A floor scrubber sucks its dirty water into a tank under vacuum. The tank stands on a level shelf. Datum: the middle of its floor; x to the left, y to the rear.

- Holds 36 L when a level switch, in a 22 mm hole in the front wall, trips.
- Vacuum: 12 kPa, on and off all day.
- Room: 214 mm to each side and to the rear, 220 mm ahead; 362 mm high, with a cover and its ribs, 16 mm in all, on top.
- Between tank and shelf lies a rubber drip tray, 2 mm thick. Its rim, 20 mm high, leaves 202 mm to each side and 219 mm ahead. Shelf and tray end 122 mm behind the datum.
- Through the floor: a 40 mm air pipe at (−118, −120), and a drain fitting in a 28 mm hole at (−20, −172).
- Through the rear wall, at x = 0: fittings in 44 mm holes, for hand emptying at 39 mm and for the suction hose at 303 mm height.
- Two M6 screws come up from the shelf at (−22, −123) and (−160, −30).
- Staff reach in to rinse it and to lift out a debris bag 130 mm wide.
- 1,500 a year.

A large hollow body with thick, even walls suits rotational moulding in HDPE, which also stands dirty water. Detergent can crack it where it is under stress, so the grade must be one with a high resistance to stress cracking.

The floor measures 388 × 404 mm. The walls lean out by 1.3° so that the tank leaves its mould, and it is 343 mm high. Inside, the mean section is about 0.146 m². With the switch 250 mm above the inner floor that makes 36.5 L, less the air pipe.

The vacuum sets the walls at 7 mm and the upright corners at a 78 mm radius, which leaves flats of at most 248 mm in the walls. As a strip held at both ends, such a flat sees 0.012 × 248² / (2 × 7²) = 7.5 MPa. The floor is a larger flat, held down by two screws; its lift and the creep under daily cycles are to be tested, with detergent in the tank. Behind the shelf the last 80 mm of the floor stand free; 250 mm of water, or 0.0025 MPa, bend them with 3 × 0.0025 × 80² / 7² = 1 MPa.

The top has a 320 × 300 mm mouth for arm and bag. Ports are cut after moulding. So are six 16 mm holes with countersinks for spin-welded threaded bosses: two in the floor for the shelf's screws, four on top for the cover.

CAD program (build123d, mm):

```python
"""Recovery tank. The brief's datum, the middle of the tank's floor, lies at (0, -112, 547) here; x and y point the same way, and z is up."""

from math import radians, sin, tan
from build123d import *

CUT = Mode.SUBTRACT
LEFT, RIGHT = 1, -1
SIDES = (LEFT, RIGHT)
DOWN = (0, 0, -1)
AHEAD = (0, -1, 0)
BACK = (0, 1, 0)
PORT = (1, 0, 0)
SUCTION_Z = 850
SUCTION_D = 40
DUMP_Z = 586
BOSS_D, BOSS_HEAD = 16, 22
SHELF_Z = 545
DRIP_T = 2
DIRTY_LOW = SHELF_Z + DRIP_T
DIRTY_Y, DIRTY_TOP, DIRTY_SIZE, MOUTH, MOUTH_Y = -112, 890, (388, 404, 78), (320, 300, 50), -118
DIRTY_WALL, DIRTY_OUTLET, HIGH_SWITCH = 7, (-20, -284), (60, 804)  # the wall bears a 12 kPa vacuum
DIRTY_DRAFT, DIRTY_EDGE = 1.3, 12
DIRTY_SCREWS = [(-22, -235), (-160, -142)]
COVER_KNOBS = [(s * 68, k * 177) for s in SIDES for k in (-1, 1)]
BLOWER = (-118, -232)


def figure(points):
    """A face from its corners; a third number rounds that corner."""
    corners, edges = [], []
    for before, (x, y, *r), after in zip([points[-1], *points], points, [*points[1:], points[0]]):
        p = Vector(x, y)
        a, b = (Vector(*before[:2]) - p).normalized(), (Vector(*after[:2]) - p).normalized()
        half = radians(a.get_angle(b)) / 2
        corners.append([p + a * (r[0] / tan(half)), p + (a + b).normalized() * (r[0] / sin(half) - r[0]), p + b * (r[0] / tan(half))] if r else [p])
    for this, following in zip(corners, [*corners[1:], corners[0]]):
        if len(this) == 3:
            edges.append(Edge.make_three_point_arc(*this))
        if (this[-1] - following[0]).length > 1e-6:
            edges.append(Edge.make_line(this[-1], following[0]))
    return Face(Wire(edges))


def oblong(w, h, r, x=0, y=0):
    return figure([(x + a * w / 2, y + b * h / 2, *[r][:bool(r)]) for a, b in ((1, -1), (1, 1), (-1, 1), (-1, -1))])


def blend(plane, *levels):
    """A straight-sided loft through (height, face) levels."""
    return Solid.make_loft([plane.offset(h) * face.outer_wire() for h, face in levels], ruled=True)


def drafted(plane, size, x, y, start, end, draft, grow=0):
    """A round-cornered block that has its size at start and narrows by the draft toward end."""
    w, h, r = size[:3]
    less = abs(end - start) * tan(radians(draft))
    return blend(plane, *[(z, oblong(w + 2 * g, h + 2 * g, max(r + g, 0.5), x, y)) for z, g in ((start, grow), (end, grow - less))])


def rod(start, way, d, length, draft=0):
    plane = Plane(start, z_dir=way)
    return Solid.make_cone(d / 2, d / 2 - length * tan(radians(draft)), length, plane) if draft else Solid.make_cylinder(d / 2, length, plane)


def turned(profile):
    """A solid of revolution about z, from (radius, z) corners."""
    return Solid.revolve(Plane.XZ * figure(profile), 360, Axis.Z)


def stand(point, way):
    """A place whose z axis points along way."""
    return Location(Plane(point, x_dir=BACK if way[0] else PORT, z_dir=way))


DIRTY_BOSSES = [*[stand((x, y, DIRTY_LOW), DOWN) for x, y in DIRTY_SCREWS], *[Pos(x, MOUTH_Y + y, DIRTY_TOP) for x, y in COVER_KNOBS]]


def tank_holes(bosses, ports):
    """Place, diameter and depth; a boss's hole is countersunk for its head."""
    return [*[(place, BOSS_D, 10, BOSS_HEAD) for place in bosses], *[(place, d, 10) for place, d in ports.values()]]


def bores(holes):
    cutters = [place * rod((0, 0, 3), DOWN, d, depth + 3) for place, d, depth, *sink in holes]
    return cutters + [place * turned([(0, -head / 2), (head / 2 + 1, 1), (0, 1)]) for place, d, depth, *sink in holes for head in sink]


def recovery_body(inset=0):
    with BuildPart() as tank:
        add(drafted(Plane.XY, DIRTY_SIZE, 0, DIRTY_Y, DIRTY_LOW + inset, DIRTY_TOP - inset, -DIRTY_DRAFT, -inset * (1 - tan(radians(DIRTY_DRAFT)))))
        fillet(tank.edges().group_by(Axis.Z)[0] + tank.edges().group_by(Axis.Z)[-1], DIRTY_EDGE - inset)
    return tank.part


def recovery_wall(z):
    """Half the length of the recovery tank at a height."""
    return DIRTY_SIZE[1] / 2 + (z - DIRTY_LOW) * tan(radians(DIRTY_DRAFT))


DIRTY_PORTS = {
    "dock": (stand((*DIRTY_OUTLET, DIRTY_LOW), DOWN), 28),
    "standpipe": (stand((*BLOWER, DIRTY_LOW), DOWN), SUCTION_D),
    **{name: (stand((0, DIRTY_Y + recovery_wall(z), z), BACK) * Rot(-DIRTY_DRAFT, 0, 0), 44) for name, z in (("suction", SUCTION_Z), ("dump", DUMP_Z))},
    "high": (stand((HIGH_SWITCH[0], DIRTY_Y - recovery_wall(HIGH_SWITCH[1]), HIGH_SWITCH[1]), AHEAD) * Rot(DIRTY_DRAFT, 0, 0), 22),
}


def recovery_holes():
    return tank_holes(DIRTY_BOSSES, DIRTY_PORTS)


with BuildPart() as tank:
    add(recovery_body())
    add(recovery_body(DIRTY_WALL), mode=CUT)
    with BuildSketch(Plane.XY.offset(DIRTY_TOP)):
        with Locations((0, MOUTH_Y)):
            RectangleRounded(*MOUTH)
    extrude(amount=-DIRTY_WALL - 1, mode=CUT)
    add(bores(recovery_holes()), mode=CUT)

result = tank.part
```
